A drone's hollow right wing is cut away behind its rear web to make room for the aileron. The part closes the cut's inboard end and holds the hinge rod. Datum: the cut's inboard edge, the web's rear face and the wing's flat bottom; mm.

- The wing's outer height is 20.3 at the web, 13.5 at 28.5 behind it, 8.7 at 45.5, and 1.8 at the trailing edge, 67.5 behind.
- Its skin is 0.7 thick, hollow inboard of the cut to 61.5 behind the web. The cut's corner has a 3.5 radius.
- The hinge rod is 3 across, 4 behind the web and 16.6 above the bottom. It starts 3 outboard of the cut.
- The aileron begins 13.5 outboard and needs 1 of clearance. Its first bearing on the rod starts there and is 5 wide.
- The rod presses with up to 30 N, in any direction across it.

It flies in rain and salt spray. Fifty a year.

Outside, this rib continues the wing's own section, so its shape is curved and tapered; printing in PA12 gives that without a tool.

The visible part is 12.3 mm wide, which leaves 1 mm to the aileron. A tongue reaches 10 mm into the hollow skin. It stands 0.9 mm inside the wing's outline: 0.7 for the skin and 0.2 for glue. It is hollowed from inboard, and a 1.6 mm wall closes the outboard end.

The front stays solid round the hinge. A blind hole, 3.2 mm across and 9.5 mm deep, takes the rod, which is glued in. The 30 N then presses with 30 / (3 x 9.5), about 1 MPa, on average. But it acts in the middle of the aileron's first bearing, 3.5 mm outside the rib and so 8.25 mm from the middle of the hole. That adds 6 x 30 x 8.25 / (3 x 9.5²) = 5.5 MPa at the hole's mouth. PA12 bears the 6.5 MPa there easily: it yields at some 40. A 2.4 mm chamfer on the front inboard edge clears the rounded corner of the cut.

CAD program (FreeCAD, mm):

```python
"""Right end rib.

x points outboard, y forward and z up; a station is -y. The brief's datum lies at x = 750, y = -534.5, z = 158.
"""

import math
import FreeCAD as App
import Part
from FreeCAD import Vector

RIGHT = Vector(1, 0, 0)
BOND = 0.2
CHORD = 188
LEADING = 414
TRAILING = LEADING + CHORD
WING_Z, THICKNESS, EDGE_T, WING_SKIN = 158, 0.15, 1.2, 0.7  # flat-bottomed section
WEB_S = (533.5, 534.5)  # the skin's rear web
END_RIB_X = (750, 762.5)
HINGE_S = 538.5
HINGE_Z = WING_Z + 16.6
HINGE_ROD = 3
HINGE_ROD_X = (753, 1133)


def spot(x, station, z):
    return Vector(x, -station, z)


def foil(station):
    """Height of the wing's upper surface: NACA four-digit thickness on a flat bottom."""
    u = min(max((station - LEADING) / CHORD, 0), 1)
    thick = 10 * THICKNESS * CHORD * (0.2969 * u ** 0.5 - 0.126 * u - 0.3516 * u ** 2 + 0.2843 * u ** 3 - 0.1015 * u ** 4)
    return WING_Z + thick + EDGE_T * u ** 2


def foil_points(inset=0, end=TRAILING, count=28):
    """Station and height along the top of the section, from its end towards the nose."""
    def surface(t):  # t runs from 1 at the trailing edge to 0 at the nose
        station = LEADING + CHORD * t * t
        return Vector(station, foil(station), 0)

    top, points = math.sqrt((end - LEADING) / CHORD), []
    for t in [top * (1 - k / count) for k in range(count)]:
        way = surface(t - 0.002) - surface(min(t + 0.002, 1))
        way.normalize()
        point = surface(t) + Vector(-way.y, way.x, 0) * inset
        points.append((point.x, point.y))
    return [(end, points[0][1]), *points[1:]]


def wing_prism(x0, x1, inset, start, end=TRAILING):
    """The part of the wing's section aft of start, drawn out from x0 to x1."""
    points = foil_points(inset, end)
    top = [spot(x0, station, z) for station, z in points]
    edges = []
    k = 0
    while points[k][0] > start:  # a chain of arcs that reaches past start
        edges.append(Part.Arc(*top[k:k + 3]).toShape())
        k += 2
    floor = WING_Z + inset
    closing = Part.makePolygon([top[k], spot(x0, points[k][0], floor), spot(x0, end, floor), top[0]])
    face = Part.Face(Part.Wire(edges + closing.Edges))
    prism = face.extrude(RIGHT * (x1 - x0))
    front = Part.makeBox(x1 - x0 + 2, 60, 40, spot(x0 - 1, start, WING_Z - 1))
    return prism.cut(front).Solids[0]


CELL = WING_SKIN + BOND  # what is bonded inside the skin stands so far in from its outside


def make_right_end_rib():
    """Closes the skin's cut beside the aileron and holds the hinge rod."""
    x0, x1 = END_RIB_X
    start = WEB_S[1] + 0.15
    rib = wing_prism(x0 + BOND, x1, 0, start)
    corner = [e for e in rib.Edges
              if abs(e.CenterOfMass.x - (x0 + BOND)) < 1e-3 and abs(e.CenterOfMass.y + start) < 1e-3]
    rib = rib.makeChamfer(2.4, corner)
    rib = rib.fuse(wing_prism(x0 - 10, x0 + 1, CELL, WEB_S[1] + 3.5, 590)).removeSplitter()
    rib = rib.cut(wing_prism(x0 - 10, x1 - 1.6, CELL + 1.2, 545, 580))
    bore = Part.makeCylinder((HINGE_ROD + BOND) / 2, x1 - HINGE_ROD_X[0],
                             spot(HINGE_ROD_X[0], HINGE_S, HINGE_Z), RIGHT)
    return rib.cut(bore).removeSplitter()


result = make_right_end_rib()
Part.show(result)
```
